A motor controller sits in a metal case on each arm of a spraying drone, in the rotor's wash. The case needs a lid that keeps out rain and spray (IP54) and helps to shed heat.

Put the origin at the middle of the case's inner end, at the height of the four metal lands on which the lid rests. The case is 105 mm long and 44 mm wide. A neck, 29 mm wide, runs on to x = 114. The motor's plug sticks out of it to x = 125.5 and needs cover from above; the motor's foot starts at x = 126.4. A 1.5 mm rubber gasket on the rim is squeezed by 0.35 mm once the lid touches the lands.

M3 screws come up through the lands at x = 5.6 and 99.4, y = ±16.4, and reach 5.8 mm above them. Capacitors rise to 15 mm within 28 × 26 mm, centred at x = 29. We build 8,000 a year.

Heat and spray together call for metal, and fins with a hump in one thin piece call for die casting. A380 is used, painted.

The underside is flat, so the gasket sees an even rim. The lands, not the screws' torque, set its squeeze. The lid's body is 9 mm high, which gives each M3 thread 6.6 mm of depth in a blind hole with 1.6 mm of metal above it. No screw opens a way for water.

Only the capacitors need height. A hump covers them, with 15.8 mm of room inside and 18 mm outside; its 24° sides release easily from the die. The rest stays low.

Over the outer half the lid is sunk to a 2.2 mm floor with five fins, about 37.5 mm long at a pitch of 5 mm. They end just below the surrounding rim, which shields them from knocks. If they ran into the rim at both ends, they would close off six troughs with no drain, which would hold about 6 ml of rain and spray that dries to a crust between the fins. So they stop short of the outer end, where a slot runs across the lid at the floor's level and out through the rim on both sides. It is 3 mm wide at the floor, from x = 90 to 93. The floor is level, so the rotor's wash has to drive out what doesn't run off. Only the 2.2 mm floor is left under the slot, which therefore lies close to the outer screws, where the gasket's push bends the lid little.

A flat roof, 2.2 mm thick, runs on over the neck and the plug to x = 125.5, which leaves 0.9 mm to the motor's foot.

The part in build123d (millimetres):

```python
"""Controller lid.

The origin is where the rotor's axis meets the arm tube's axis, not the brief's datum:
the case's inner end lies at x = -172 and the lands at z = 39.
"""

import math
from functools import cache
from build123d import *

CASE_FROM = -172
CASE_TO = -67
CASE_HALF = 22
LID_Z = 39
NECK_HALF = 14.5
ROOF_TO = -46.5
LID_SCREWS = [(x, y) for x in (-166.4, -72.6) for y in (-16.4, 16.4)]
ADD = Mode.ADD
CUT = Mode.SUBTRACT


def tan(degrees):
    return math.tan(math.radians(degrees))


def both(half):
    """A whole outline, anticlockwise, from its +y half listed from the -x end."""
    return [(x, -y, *rest) for x, y, *rest in half] + half[::-1]


def oblong(x0, x1, y0, y1):
    return [(x0, y0), (x1, y0), (x1, y1), (x0, y1)]


def inset(points, by):
    """An outline with its edges moved inward; by: one distance, or one for each edge."""
    flat = [Vector(*p[:2]) for p in points]
    edges = list(zip(flat, flat[1:] + flat[:1]))
    turn = math.copysign(1, sum(a.cross(b).Z for a, b in edges))
    normals = [Vector(0, 0, turn).cross(b - a).normalized() for a, b in edges]
    moves = by if isinstance(by, list) else [by] * len(flat)
    out = []
    for k, p in enumerate(flat):
        m, n, c, d = normals[k - 1], normals[k], moves[k - 1], moves[k]
        det = m.cross(n).Z
        out.append((p.X + (c * n.Y - d * m.Y) / det, p.Y + (d * m.X - c * n.X) / det, *points[k][2:]))
    return out


def outline(points, r=0):
    """A closed wire through corners (x, y) or (x, y, radius)."""
    flat, corners = [Vector(*p[:2]) for p in points], []
    for k, p in enumerate(flat):
        radius = points[k][2] if len(points[k]) > 2 else r
        a, b = (flat[k - 1] - p).normalized(), (flat[(k + 1) % len(flat)] - p).normalized()
        half = math.acos(a.dot(b)) / 2
        corners.append([p + a * radius / math.tan(half), p + (a + b).normalized() * radius * (1 / math.sin(half) - 1), p + b * radius / math.tan(half)] if radius else [p])
    edges = []
    for here, following in zip(corners, corners[1:] + corners[:1]):
        if len(here) > 1:
            edges.append(Edge.make_three_point_arc(*here))
        edges.append(Edge.make_line(here[-1], following[0]))
    return Wire(edges)


def blend(lower, z0, upper, z1, r=0, plane=Plane.XY, mode=ADD):
    """Straight walls from one outline to another."""
    return add(Solid.make_loft([plane.offset(z) * outline(points, r) for points, z in ((lower, z0), (upper, z1))], ruled=True), mode=mode)


def slab(points, z0, z1, draft=0, r=0, plane=Plane.XY, mode=ADD):
    """An outline extruded from z0 to z1, narrowing by the draft angle."""
    if draft:
        return blend(points, z0, inset(points, abs(z1 - z0) * tan(draft)), z1, r, plane, mode)
    return add(Solid.extrude(Face(plane.offset(z0) * outline(points, r)), plane.z_dir * (z1 - z0)), mode=mode)


def rod(a, b, d, draft=0, mode=ADD):
    """A round from a to b, narrowing by the draft angle."""
    way = Vector(b) - Vector(a)
    plane = Plane(a, z_dir=way)
    return add(Solid.make_cone(d / 2, d / 2 - way.length * tan(draft), way.length, plane) if draft else Solid.make_cylinder(d / 2, way.length, plane), mode=mode)


def posts(spots, z0, z1, d, draft=0, mode=ADD):
    with Locations(*[tuple(p[:2]) for p in spots]):
        rod((0, 0, z0), (0, 0, z1), d, draft, mode)


def holes(spots, z0, z1, d, draft=0):
    posts(spots, z0, z1, d, draft, CUT)


CASE_PLAN = oblong(CASE_FROM, CASE_TO, -CASE_HALF, CASE_HALF)


@cache
def lid_room():
    z = LID_Z
    with BuildPart() as room:
        slab(both([(CASE_FROM + 2.6, 12), (-162.4, 12), (-162.4, 19.4), (-123, 19.4)]), z, z + 7, 8, r=1.5)
        slab(oblong(-161, -124.4, -17.4, 17.4), z + 7, z + 15.8, 24, r=2)
        slab(oblong(-76.6, CASE_TO - 2.6, -11, 11), z, z + 6.6, 6, r=1)
    return room.part


@cache
def make_controller_lid(as_cast=False):
    z = LID_Z
    with BuildPart() as lid:
        slab(CASE_PLAN, z, z + 9, 8, r=3)
        slab(oblong(CASE_TO - 3, ROOF_TO, -NECK_HALF, NECK_HALF), z, z + 2.2, 3, r=1)  # roof over the motor's plug
        slab(oblong(CASE_FROM + 3, -122, -19.5, 19.5), z + 8, z + 18, 24, r=3)  # hump over the capacitors
        slab(oblong(-120, -79, -15, 15), z + 9, z + 2.2, 4, r=2, mode=CUT)
        slab(oblong(-82.5, -78.5, -CASE_HALF - 1, CASE_HALF + 1), z + 9, z + 2.2, 4, mode=CUT)  # drains the troughs between the fins through the rim
        with Locations((-99.5, 0)), GridLocations(1, 5, 1, 5):  # cooling fins
            slab(oblong(-21.5, 17.5, -1, 1), z + 2, z + 8.6, 3)  # they end at the drain slot
        add(lid_room(), mode=CUT)
        if not as_cast:
            holes(LID_SCREWS, z, z + 6.6, 3)
            holes(LID_SCREWS, z, z + 7.4, 2.5)
    return lid.part


result = make_controller_lid()
```
